A toy animal's rigid right leg is two shells. This is the one facing the body. Places are (x, z) from the floor under the hip, x rearward; h runs from the shells' joint plane toward the body.

- Hip at (0, 84): a hub with a 10 mm hexagon, from h = 4.4 to −9, passes 4.2 N m.
- The torso's wall swings past at h = 5, above z = 60.
- A lead with a plug 5.3 mm across leaves the torso by a 6.5 mm hole, 13 mm above the hip. The torso swings from 8° back to 32° forward.
- Outer shell: same outline, z = 27 to 110. It has a 3.1 mm hole at (−13, 62), and at (2, 38) a 5.6 mm boss that stands 1 mm past the plane, for a 2.6 mm screw with a 4.9 mm head.
- Foot: an oval spigot, 20 × 15.6 mm, centred at x = 3, z = 27 to 33, with a 3.2 mm window at z = 30 in its 1.8 mm wall.
- 300,000 a year.

The torso leaves only 5 mm beside the hip, so the thigh is a nearly flat tray 4.4 mm high. It deepens to 10.5 mm at the shin, where there is room for the foot's spigot. It is moulded in ABS with 2 mm walls.

A hexagon socket so shallow would be weak, so its 1.7 mm wall runs on 8.95 mm past the joint plane, into the other shell. Over 13.4 mm of length, 4.2 N m presses the corners of the six flats with about 19 MPa. Core and cavity meet inside the socket, so it needs no slide.

The lead's slot is an arc of 13 mm radius about the hip, 6.5 mm wide. Its 40° match the torso's swing, so the hole always faces the slot.

A 2.9 mm peg in the thigh and the screw's seat at the shin line up the shells. At the ankle the shell closes round the spigot, and a 3 mm peg enters its window, so the foot cannot be pulled out.

The model, in build123d:

```python
"""Inner leg right."""

import cmath
import math
from bisect import bisect
from functools import cache
from itertools import accumulate
from build123d import *

HIP_HEIGHT = 84
BOW_RANGE = (-8, 32)
PLAY = 0.1
DRAFT, SKIN_DRAFT, LEAD_IN = 0.6, 3, 0.4
FAR = 55  # ribs and posts run out to here, and end in the skin
SIDE = Plane.XZ
SHELL_SCREW = (2.6, 8, 4.9, 2.1)
WELL_D = 5.8
BOSS_D = 5.6
SPIGOT = 1
WELL_FLOOR = 3
SHIN_SCREW = (2, 38)
LEG_RIBS = [
    (-4, 110.5, 4, 110.5, 1.5, 0.5, 2, 2), (-10, 108.5, 10, 108.5, 5, 0.5, 2, 2), (-17, 104, 17, 104, 9.5, 0.5, 2.1, 2.1), (-23.5, 96, 23.5, 96, 13.5, 0.5, 2.2, 2.3),
    (-27, 84, 26.5, 84, 16.5, 0.5, 2.3, 2.4), (-28.5, 72, 25, 71, 16.5, 0.47, 2.4, 2.4), (-28.5, 60, 19.5, 59, 15, 0.42, 2.5, 2.3), (-26.5, 49, 13, 51, 13, 0.38, 2.5, 2.1),
    (-20, 41, 14, 44, 11.5, 0.42, 2.3, 2.2), (-16, 37.7, 16.4, 40, 11, 0.44, 2.3, 2.1), (-12, 34.5, 15, 36, 10.5, 0.5, 2.3, 2.3), (-9.5, 27, 15.5, 27, 10.5, 0.5, 2.3, 2.3)]
LEG_INSIDE = [1.5, 3.6, 4.4, 4.4, 4.4, 4.4, 4.4, 6.5, 10, 10.2, 10.5, 10.5]  # heights of the same ribs on the inner shell
ANKLE_RIBS = [(-9.5, 27, 15.5, 27, 10.5, 0.5, 2.3, 2.3), (-11, 20, 16.5, 20, 11.2, 0.5, 2.3, 2.3), (-14, 11, 19, 11, 13, 0.5, 2.3, 2.3), (-16, 1.5, 20, 1.5, 14, 0.5, 2.3, 2.3)]
KEY_AF = 10
KEY_H = 40
LEG_H = 31
ANKLE_Z = 27
ANKLE_SPIGOT, ANKLE_SPIGOT_L, ANKLE_WALL, ANKLE_PEG_D = (20, 15.6), 6, 1.8, 3  # an oval that both shells of the leg close round, each with a peg through its wall
LEG_PEG, LEG_WIRE_R, LEG_WIRE_D = (-13, 62), 13, 6.5  # a two-way PicoBlade plug is 5.3 across its corners


def eased(rows, step):
    """Rows at even steps, on curves that pass through the given ones and never overshoot them."""
    gaps = [max(math.dist(a[:2], b[:2]), math.dist(a[2:4], b[2:4]), abs(a[4] - b[4])) for a, b in zip(rows, rows[1:])]
    rates = [[(v - u) / h for u, v in zip(a, b)] for a, b, h in zip(rows, rows[1:], gaps)]
    slopes = [rates[0], *([2 * p * q / (p + q) if p * q > 0 else 0 for p, q in zip(a, b)] for a, b in zip(rates, rates[1:])), rates[-1]]
    marks, count, out = [0, *accumulate(gaps)], round(sum(gaps) / step), []
    for i in range(count + 1):
        k = min(bisect(marks, s := i * marks[-1] / count), len(gaps)) - 1
        t, h = (s - marks[k]) / gaps[k], gaps[k]
        out.append([(1 + 2 * t) * (1 - t) ** 2 * a + t * (1 - t) ** 2 * h * p + t * t * (3 - 2 * t) * b + t * t * (t - 1) * h * q for a, b, p, q in zip(rows[k], rows[k + 1], slopes[k], slopes[k + 1])])
    return out


def arch(rib, count):
    """Evenly spaced points (along the rib, above it) of its section, which leans in from both feet by the skin's draft."""
    length, (height, crest, *fullness) = math.dist(rib[:2], rib[2:4]), rib[4:]
    fine = []
    for k in range(121):
        turn = math.pi * (1 - math.cos(math.pi * k / 120)) / 2
        power, reach = 2 / fullness[k > 60], length * (1 - crest if k > 60 else -crest)
        rise = abs(math.sin(turn)) ** power if 0 < k < 120 else 0
        lean = min(math.tan(math.radians(SKIN_DRAFT)) * height / abs(reach), 0.4)
        fine.append(complex(length * crest + reach * (1 - lean * rise) * abs(math.cos(turn)) ** power, height * rise))
    run = [0, *accumulate(abs(q - p) for p, q in zip(fine, fine[1:]))]
    spots = [(bisect(run, s := run[-1] * k / (count - 1)) - 1, s) for k in range(1, count - 1)]
    return [fine[0], *(fine[i] + (fine[i + 1] - fine[i]) * (s - run[i]) / (run[i + 1] - run[i]) for i, s in spots), fine[-1]]


def swell(strokes, at):
    """How far the strokes lift the skin at a place. A stroke is a line of (u, v, radius, lift)."""
    total = 0
    for stroke in strokes:
        lifts = []
        for p, q in zip(stroke, stroke[1:] or stroke):
            a, way = complex(*p[:2]), complex(*q[:2]) - complex(*p[:2])
            t = min(max(((at - a) / way).real, 0), 1) if way else 0
            lifts.append((p[3] + (q[3] - p[3]) * t) * math.exp(-(abs(at - a - way * t) / (p[2] + (q[2] - p[2]) * t)) ** 2))
        total += max(lifts, key=abs)
    return total


def normals(net):
    """The outward normal at each point of a net of sections."""
    rows, last = [], len(net[0]) - 1
    for k, row in enumerate(net):
        before, after = net[max(k - 1, 0)], net[min(k + 1, len(net) - 1)]
        rows.append([(after[i] - before[i]).cross(row[i + 1] - row[i - 1] if 0 < i < last else Vector(0, 0, -1 if i else 1)).normalized() for i in range(last + 1)])
    way = math.copysign(1, rows[len(net) // 2][last // 2].Z)
    return [[n * way for n in row] for row in rows]


def squared(row, outward, shift, draft):
    """An end section, laid flat in a plane that leans in from its feet, and moved along the body."""
    across = (row[-1] - row[0]).cross(Vector(0, 0, 1)).normalized()
    across *= math.copysign(1, across.dot(outward))
    return [p + across * (shift * across.dot(outward) - (p - row[0]).dot(across) - math.tan(math.radians(draft)) * p.Z) for p in row]


def steadied(line):
    """One more point close to each end of a line keeps a spline from swinging there."""
    return [line[0], line[0] * 0.95 + line[1] * 0.05, *line[1:-1], line[-1] * 0.95 + line[-2] * 0.05, line[-1]]


def sculpt(ribs, plane=Plane.XZ, wall=0, strokes=(), fold=None, grain=None, scales=None, step=3, points=25, back=0, past=(0, 0)):
    """A smooth half body on a plane, through ribs (u0, v0, u1, v1, height, where the crest lies along the rib, fullness before it, fullness after it).
    fold(u, v) is the depth of the creases that run round it, grain(u, v) of those that run along it, and scales(u, v) of the grooves that part it into plates.
    With wall it is the room inside: that reaches 0.5 behind the plane, and past its open ends.
    With back, the share of its height that it has behind the plane, it is a whole body."""
    net, strokes = [], [s for s in strokes if not wall or s[0][2] > 3.5]
    for rib in eased(ribs, step):
        foot, along = complex(*rib[:2]), complex(rib[2] - rib[0], rib[3] - rib[1]) / math.dist(rib[:2], rib[2:4])
        if not wall or rib[4] > wall + 1.5:
            places = [(foot + along * spot.real, spot.imag) for spot in arch(rib, points)]
            net.append([Vector(at.real, at.imag, h + swell(strokes, at) * min(1.5 * h / rib[4], 1) ** 2) for at, h in places])

    def sunk(k, i, p, n):
        if wall or not 1 < k < len(net) - 2:
            return wall
        wavering = lambda line, along: min(max(0.8 + math.sin(line * line + along), 0), 1)
        facing = min(max(1.6 * n.Z - 0.2, 0), 1)  # grooves along the body fade toward the parting, for draft
        shares = ((fold, (k % 3 == 2) * wavering(k, 11 * i / points)), (grain, (i % 4 == 2) * wavering(i, k / 5) * facing), (scales, (k % 3 == 2 or (i + (k // 3) ** 2) % 3 == 0) * facing))
        return max(share * depth(p.X, p.Y) if depth else 0 for depth, share in shares)

    net = [[p - n * sunk(k, i, p, n) for i, (p, n) in enumerate(zip(row, ways))] for k, (row, ways) in enumerate(zip(net, normals(net)))]
    if wall:
        net = [[Vector(row[0].X, row[0].Y, -0.5), *row[1:-1], Vector(row[-1].X, row[-1].Y, -0.5)] for row in net]
    for end, inner, shift in ((0, 1, past[0]), (-1, -2, past[1])):
        net[end] = squared(net[end], (net[end][points // 2] - net[inner][points // 2]).normalized(), shift, 0 if back else DRAFT)
    net = list(zip(*(steadied(line) for line in zip(*map(steadied, net)))))
    skin = Face.make_surface_from_array_of_points(net, tol=0, min_deg=3, max_deg=3)  # a bicubic surface through every point
    rims = skin.edges().sort_by(lambda e: e.position_at(0.5).Z)
    chords = [Edge.make_line(e @ 0, e @ 1) for e in rims[2:]]
    half = Solid(Shell([skin, Face(Wire([*rims[:2], *chords])), *(Face(Wire([e, c])) for e, c in zip(rims[2:], chords))])).fix()
    if back:
        half += half.transform_geometry(Matrix([[1, 0, 0, 0], [0, 1, 0, 0], [0, 0, -back, 0]]))
    return plane * half


def polar(r, angle, at=(0, 0)):
    return at[0] + r * math.cos(math.radians(angle)), at[1] + r * math.sin(math.radians(angle))


def moved(points, at, angle=0):
    """Points of a sketch, turned and set at a place."""
    return [((p := complex(*at) + complex(*point) * cmath.rect(1, math.radians(angle))).real, p.imag) for point in points]


def oblong(length, width, at=(0, 0), angle=0):
    return moved([(-length / 2, -width / 2), (length / 2, -width / 2), (length / 2, width / 2), (-length / 2, width / 2)], at, angle)


def hexagon(flats, at=(0, 0)):
    return [polar(flats / math.sqrt(3), 60 * k, at) for k in range(6)]


def grown(points, by):
    """An outline moved outward."""
    ring = [complex(*p) for p in points]
    turn = math.copysign(1, sum((a.conjugate() * b).imag for a, b in zip(ring, ring[1:] + ring[:1])))
    out = []
    for before, p, after in zip(ring[-1:] + ring, ring, ring[1:] + ring[:1]):
        m, n = (-1j * turn * way / abs(way) for way in (p - before, after - p))
        out.append(p + by * (m + n) / (1 + (m * n.conjugate()).real))
    return [(p.real, p.imag) for p in out]


def outline(points, h, corners=None):
    """A closed outline at height h, smooth between its corners."""
    ring, marks = [(*p, h) for p in [*points, points[0]]], [*(corners or range(len(points))), len(points)]
    return Wire([Edge.make_line(ring[a], ring[b]) if b == a + 1 else Edge.make_spline(ring[a:b + 1]) for a, b in zip(marks, marks[1:])])


def slab(points, h0, h1, draft=DRAFT, plane=SIDE, corners=None):
    """An outline at h0, drawn out to h1. It widens on the way by the draft, or narrows if that is negative."""
    if not draft:
        return plane * Solid.extrude(Face(outline(points, h0, corners)), (0, 0, h1 - h0))
    far = grown(points, math.tan(math.radians(draft)) * abs(h1 - h0))
    return plane * Solid.make_loft([outline(points, h0, corners), outline(far, h1, corners)], ruled=True)


def post(at, d, h0, h1, draft=DRAFT, plane=SIDE):
    """A round slab."""
    base = Plane((*at, h0), x_dir=(0.8, 0.6, 0), z_dir=(0, 0, h1 - h0))
    far = d / 2 + math.tan(math.radians(draft)) * abs(h1 - h0)
    return plane * (Solid.make_cone(d / 2, far, abs(h1 - h0), base) if draft else Solid.make_cylinder(d / 2, abs(h1 - h0), base))


def lead_in(at, d, h0, way=1, plane=SIDE):
    """The chamfer at the mouth of a bore that runs on from h0."""
    return post(at, d + 2 * LEAD_IN, h0, h0 + way * 2 * LEAD_IN, -45, plane)


def screw_column(at, meet=0):
    """This shell's column round a screw well, with the seat for the outer shell's boss."""
    seat = post(at, BOSS_D + 2 * PLAY, meet, meet + SPIGOT, 0) + lead_in(at, BOSS_D + 2 * PLAY, meet)
    return post(at, WELL_D + 2.6, meet, FAR) - seat - post(at, SHELL_SCREW[0] + 0.3, meet, meet + WELL_FLOOR + 1, 0)


def screw_well(at, meet=0):
    return post(at, WELL_D, meet + WELL_FLOOR, FAR)


def oval(at, size, z0, z1, draft):
    """An upright slab in the shape of an ellipse."""
    grow = math.tan(math.radians(draft)) * abs(z1 - z0)
    return Solid.make_loft([Wire.make_ellipse(size[0] / 2 + by, size[1] / 2 + by, Plane((*at, z))) for z, by in ((z0, 0), (z1, grow))], ruled=True)


HIP = (0, HIP_HEIGHT)
ANKLE_X, ANKLE_PEG_Z = (ANKLE_RIBS[0][0] + ANKLE_RIBS[0][2]) / 2, ANKLE_Z + ANKLE_SPIGOT_L / 2


def ankle_spigot(h, by=0):
    return oval((ANKLE_X, -h), [size + 2 * by for size in ANKLE_SPIGOT], ANKLE_Z - 1, ANKLE_Z + ANKLE_SPIGOT_L, -DRAFT)


def ankle_seat(h):
    """What a shell of the leg, parted at h, has round the foot's spigot; and its peg."""
    tip = h + ANKLE_SPIGOT[1] / 2 - ANKLE_WALL - LEAD_IN
    seat = slab(oblong(FAR, ANKLE_SPIGOT_L - 0.4, (ANKLE_X, ANKLE_PEG_Z - 0.3)), h, h + 15) - ankle_spigot(h, PLAY / 2)
    return [seat, post((ANKLE_X, ANKLE_PEG_Z), ANKLE_PEG_D, tip + LEAD_IN, h + 15), post((ANKLE_X, ANKLE_PEG_Z), ANKLE_PEG_D, tip + LEAD_IN, tip, -45)]


INNER_RIBS = [(*rib[:4], height, rib[5], *((3, 3) if height < 5 else rib[6:])) for rib, height in zip(LEG_RIBS, LEG_INSIDE)]
WIRE_SLOT = [90 + bow for bow in BOW_RANGE]


@cache
def inner_form():
    """The leg's inner shell is drawn with the shells' joint plane at y = 0, and h runs along -y. Unmirrored, it is the right leg's."""
    with BuildPart() as form:
        add(sculpt(INNER_RIBS, step=2))
        add(screw_well(SHIN_SCREW), mode=Mode.SUBTRACT)
        add([slab(hexagon(KEY_AF + 3.4, HIP), LEG_H - KEY_H + PLAY / 2, 1), post(LEG_PEG, 2.9, -3, 1)])
        add(slab(hexagon(KEY_AF + PLAY / 2, HIP), LEG_INSIDE[4] + 0.5, LEG_H - KEY_H, -DRAFT), mode=Mode.SUBTRACT)  # socket for the hub
    return form.part


@cache
def inner_room(wired):
    with BuildPart() as room:
        add(sculpt(INNER_RIBS, wall=2, step=2.4, past=(0, 1.5)))
        add([screw_column(SHIN_SCREW), slab(hexagon(KEY_AF + 3.4, HIP), LEG_H - KEY_H + PLAY / 2, 8), post(LEG_PEG, 2.9, -3, 8), *ankle_seat(0)], mode=Mode.SUBTRACT)
        if wired:
            with BuildSketch(SIDE.offset(1)):
                with Locations(HIP):
                    SlotArc(Edge.make_circle(LEG_WIRE_R, start_angle=WIRE_SLOT[0], end_angle=WIRE_SLOT[1]), LEG_WIRE_D)
            extrude(amount=5)
    return room.part


form = inner_form()
room = inner_room(True)
left = True

with BuildPart() as piece:
    add(form)
    add(room, mode=Mode.SUBTRACT)
    if not left:
        mirror(about=SIDE, mode=Mode.REPLACE)

result = piece.part
```
